A wafer electrode stands in the middle of a vacuum well on a hollow column, and this part is the column's shaft, with room air and the electrode's service lines inside and vacuum with fluorine exhaust outside. From the bottom plate's upper face, on which it stands in a socket 169.2 across and 3 deep, it reaches up 278 to the shoulder of a ring-shaped head, 170 outside, which enters it with a spigot of 165.3, 3 long; both joints must be leak-tight. Around it a screen leaves a hole of 172 at 253 above the plate, and inside it six screws on a circle of 136, with heads of 10, are tightened from below. The air lifts the head with about 2.2 kN; 30 columns are built a year.

Pressure acts outward here, since the air is inside. The loads are small, so a welded tube of 304L, 170 outside with a wall of 3, will do; what matters is that its ends fit and stand square. The nearest stock size, 168.3 outside, is too small for the foot, so the tube is rolled from sheet of 3 and its seam welded right through.

Both ends are faced and turned over 8. The foot is 169 outside, for the plate's socket, and the mouth is 165.5 inside, for the head's spigot. Each fits with 0.2 of play, so the weld starts from centred parts.

The mouth is the weakest place, with 2.25 of wall. The air's 0.101 x π/4 x 165.5² = 2.2 kN pulls on 1,186 mm² there, which is 1.8 MPa, and the hoop stress is 0.101 x 82.75 / 2.25 = 3.7 MPa.

Outside, the tube is flush with the head and clears the screen by 1. The bore of 164 leaves 9 beside the screw heads. It is electropolished with its weldment.

The part in OpenSCAD (millimetres):

```openscad
// Stem tube.

$fn = 360;

WELL_Z = 237;
STEM_FOOT = 169;
STEM_MOUTH = 165.5;
TRUED_L = 8;
WAFER_Z = 585;
STEM_D = 170;
STEM_WALL = 3;
TOP_T = 14;
ELECTRODE_BASE_T = 12;
INSULATOR_T = 10;
TABLE_FLOOR = 18;
STEM_HEAD_T = 16;
BRAZE_Z = WAFER_Z - TOP_T;
ELECTRODE_Z = BRAZE_Z - ELECTRODE_BASE_T;
INSULATOR_Z = ELECTRODE_Z - INSULATOR_T;
TABLE_Z = INSULATOR_Z - TABLE_FLOOR;
STEM_HEAD_Z = TABLE_Z - STEM_HEAD_T;

length = STEM_HEAD_Z - WELL_Z;
eps = 0.01;

module disc(d, z0, z1) {
    translate([0, 0, z0])
        cylinder(d = d, h = z1 - z0);
}

module tube() {
    difference() {
        union() {
            disc(STEM_FOOT, 0, length);
            disc(STEM_D, TRUED_L, length);
        }
        disc(STEM_D - 2 * STEM_WALL, -eps, length + eps);
        disc(STEM_MOUTH, length - TRUED_L, length + eps);
    }
}

tube();
```
